- Job: close the rear end of a toy gearmotor, keep the 17 g motor in its cradle and guard its leads against a tug by hand.
- Datum: motor axis at the motor's front face; x back, y across, z up, in mm.
- Motor: 20 across its round sides; rear face x 25, top flat z 7.5 and 13.2 wide. Rear boss 10 across, 2 long. Solder tabs y ±8, to x 28.7.
- Two leads, 1.2 thick, are already soldered on and end in a plug 5.8 × 4.5 in section.
- Cradle: ends at x 11.1, with a floor at z −7.7. Two posts offer a round way, radius 14.15 about z 1.6, and catch edges at x 11.5. The openings ahead of those edges are 3.8 high and 2.7 long.
- Two floor ribs, up to z −6: outer faces y ±9.12 at x 11.4, ±8.98 at x 24.2.
- Fitted and removed by the buyer without soldering. The inside should stay in view.
- 30,000 a year.

The plug is the awkward guest. Its diagonal is 7.3 mm, so it passes through the 10.2 mm hole that seats the motor's boss. A 3.2 mm slot across the rear wall then lets the leads move aside to the tabs. A comb outside has 1.0 mm gaps, which pinch the 1.2 mm leads and take a tug.

The cover is a clear ABS cup, 15 mm long with 1.2 mm walls, moulded lengthwise. Two slots, 8 mm long, part the side walls from the flat top, so each wall can spring as its latch goes in. The barbs stand out 0.65 mm from a 14 mm radius. In a way of 14.15 mm that leaves 0.5 mm of hold.

Four ribs under the roof stop 0.1 mm above the level of the motor's flat. The inner two keep it down; the outer two lie past the flat's edges, over the round sides, and stay clear. The skirt is 18.6 mm wide inside at its mouth and narrows with the floor ribs it fits over, which keep side pushes off the latches.

The model, in build123d:

```python
"""Motor cover.

The axes run as in the brief, but the origin lies 26.2 ahead of the motor's front face and 17.16 below the motor's axis.
"""

from math import radians, sin, sqrt, tan
from build123d import *

WALL = 1.2
DRAFT, ROUND_DRAFT = 0.6, 1.0  # degrees: on the ribs; on the walls and the visor
CORNER, EDGE = 0.5, 0.7  # inside corners, outside edges
GAP = 0.1  # between neighbouring mouldings
LEAD_IN = 0.3
MODULE = 0.5
PINION_TEETH, WHEEL_TEETH, OUTPUT_TEETH = 11, 29, 35
SHIFT = 0.3  # the sizes from MODULE to MOTOR_Z are the gearbox's; here they only set the height of the motor's axis
WORM_MODULE = 0.7
WORM_WHEEL_TEETH = 12
WORM_WHEEL_SHIFT = -0.15
WORM_PITCH_D = 4.8
WORM_WHEEL_R = WORM_MODULE * (WORM_WHEEL_TEETH / 2 + WORM_WHEEL_SHIFT)
AXLE_Z = 8.8
SHAFT_Z = AXLE_Z + WORM_WHEEL_R + WORM_PITCH_D / 2
CENTRES = MODULE * (PINION_TEETH + WHEEL_TEETH) / 2
OUTPUT_CENTRES = MODULE * ((PINION_TEETH + OUTPUT_TEETH) / 2 + SHIFT)
PIN_Y = CENTRES / 2
PIN_Z = SHAFT_Z + sqrt(OUTPUT_CENTRES**2 - PIN_Y**2)
MOTOR_Z = PIN_Z - CENTRES * sin(radians(60))
MOTOR_D = 20.0
MOTOR_FLATS = 15.0
REAR_BOSS_D = 10.0
TERMINAL_Y = 8.0
COVER_FRONT, COVER_REAR, COVER_R, COVER_Z, COVER_TOP, COVER_BOTTOM = 37.6, 52.6, 14.0, 18.8, 28.4, 9.5
VISOR_HALF, VISOR_END, VISOR_CORNER = 11.6, 47.0, 1.5
SLOT_END, SLOT_MOUTH, SLOT_THROAT = 45.6, 3.4, 2.0
SKIRT_HALF = 9.3
LATCH_FRONT, LATCH_HEIGHT, BARB, BARB_LAND = 35.2, 3.4, 0.65, 0.4
COVER_RIB_X, COVER_RIB_PITCH, COVER_RIBS = 44.3, 5.1, 4
LEAD_SLOT = 3.2
COMB_GAP, COMB_BOTTOM, COMB_TOP, COMB_HEIGHT = 1.0, 10.6, 13.2, 2.3  # pinches the two 1.2 mm leads
COMB_PITCH = COMB_GAP + WALL


def rearward(x):
    """A plane across the motor's axis that looks back, along +x; sketches on it are in (y, z)."""
    return Plane((x, 0, 0), x_dir=(0, 1, 0), z_dir=(1, 0, 0))


def forward(x):
    """A plane across the motor's axis that looks ahead, along -x; sketches on it are in (-y, z)."""
    return Plane((x, 0, 0), x_dir=(0, -1, 0), z_dir=(-1, 0, 0))


def corners(u0, u1, v0, v1):
    return (u0, v0), (u1, v0), (u1, v1), (u0, v1)


def edges_at(part, axis, where):
    """The edges that lie in one plane across an axis."""
    return part.edges().filter_by_position(axis, where - 0.01, where + 0.01)


def cover_outline(grow=0.0, bottom=COVER_BOTTOM):
    """The motor cover's section: round sides, flat top and bottom."""
    with BuildSketch() as outline:
        with Locations((0, COVER_Z)):
            Circle(COVER_R + grow)
        Polygon(*corners(-MOTOR_D, MOTOR_D, bottom, COVER_TOP + grow), align=None, mode=Mode.INTERSECT)
    return outline.sketch


def cover_room():
    """The inside of the motor cover, open below, with the slots that free its side walls from the visor."""
    roof = COVER_TOP - WALL
    with BuildPart() as room:
        extrude(rearward(COVER_FRONT) * cover_outline(-WALL, COVER_BOTTOM - 1), COVER_REAR - WALL - COVER_FRONT, taper=ROUND_DRAFT)
        with BuildSketch(rearward(COVER_FRONT)):
            Polygon(*corners(-SKIRT_HALF, SKIRT_HALF, COVER_BOTTOM - 1, COVER_Z), align=None)
        extrude(amount=COVER_REAR - WALL - COVER_FRONT, taper=ROUND_DRAFT)
        with BuildSketch(Plane.XZ) as slot:
            Polygon((COVER_FRONT, roof - SLOT_MOUTH), (SLOT_END, roof - SLOT_THROAT), (SLOT_END, roof - (SLOT_END - COVER_FRONT) * tan(radians(ROUND_DRAFT))),
                    (COVER_FRONT, roof), align=None)
            fillet(slot.vertices().group_by(Axis.X)[-1], CORNER)
        extrude(amount=COVER_R + 1, both=True)
    return room.part


inner, roof = COVER_REAR - WALL, COVER_TOP - WALL
motor_top = MOTOR_Z + MOTOR_FLATS / 2
with BuildPart() as cover:
    extrude(rearward(COVER_FRONT) * cover_outline(), COVER_REAR - COVER_FRONT, taper=ROUND_DRAFT)
    fillet(cover.faces().sort_by(Axis.X)[-1].edges(), EDGE)
    # The visor is wider than the flat top, and round at its front corners
    with BuildSketch(rearward(COVER_FRONT)):
        Polygon(*corners(-VISOR_HALF, VISOR_HALF, roof - CORNER, COVER_TOP), align=None)
    extrude(amount=VISOR_END - COVER_FRONT, taper=ROUND_DRAFT)
    add(cover_room(), mode=Mode.SUBTRACT)
    fillet([e for e in edges_at(cover, Axis.X, COVER_FRONT).filter_by(Axis.Z) if e.center().Z > roof], VISOR_CORNER)
    # Ribs with sloping noses hold the motor down
    with BuildSketch(forward(inner)):
        with Locations((0, motor_top + GAP)), GridLocations(COVER_RIB_PITCH, 0, COVER_RIBS, 1):
            Rectangle(WALL, roof - motor_top + GAP, align=(Align.CENTER, Align.MIN))
    extrude(amount=inner - COVER_RIB_X, taper=DRAFT)
    with BuildSketch(Plane.XZ):
        Polygon((COVER_RIB_X, motor_top), (COVER_RIB_X + 2 * WALL, motor_top), (COVER_RIB_X, motor_top + WALL), align=None)
    extrude(amount=SKIRT_HALF, both=True, mode=Mode.SUBTRACT)
    # Latches, with a ramp of 20 degrees
    back, face = COVER_R - WALL + GAP, COVER_R - GAP
    with BuildSketch(Plane.XY.offset(COVER_Z)):
        Polygon((LATCH_FRONT, back), (COVER_FRONT, back), (COVER_FRONT, COVER_R + BARB), (COVER_FRONT - BARB_LAND, COVER_R + BARB),
                (LATCH_FRONT, face), align=None)
        mirror(about=Plane.XZ)
    extrude(amount=LATCH_HEIGHT / 2, both=True)
    # Seat for the motor's rear boss. The plug of the wired motor is threaded through it, and the leads slip aside into the slot
    with Locations(forward(inner)), Locations((0, MOTOR_Z)):
        CounterSinkHole(REAR_BOSS_D / 2 + GAP, REAR_BOSS_D / 2 + GAP + LEAD_IN, WALL, 90)
    with BuildSketch(rearward(inner)):
        with Locations((0, MOTOR_Z)):
            Rectangle(2 * COVER_R, LEAD_SLOT)
    extrude(amount=WALL, mode=Mode.SUBTRACT)
    # The leads are pressed into a comb, which keeps a pull off the motor's tabs
    with BuildSketch(rearward(COVER_REAR)):
        with Locations((TERMINAL_Y - COMB_PITCH / 2, (COMB_BOTTOM + COMB_TOP) / 2)), GridLocations(COMB_PITCH, 0, 3, 1):
            RectangleRounded(WALL, COMB_TOP - COMB_BOTTOM, LEAD_IN)
    extrude(amount=COMB_HEIGHT)
    chamfer(cover.edges().group_by(Axis.X)[-1], 0.2)

result = cover.part
```
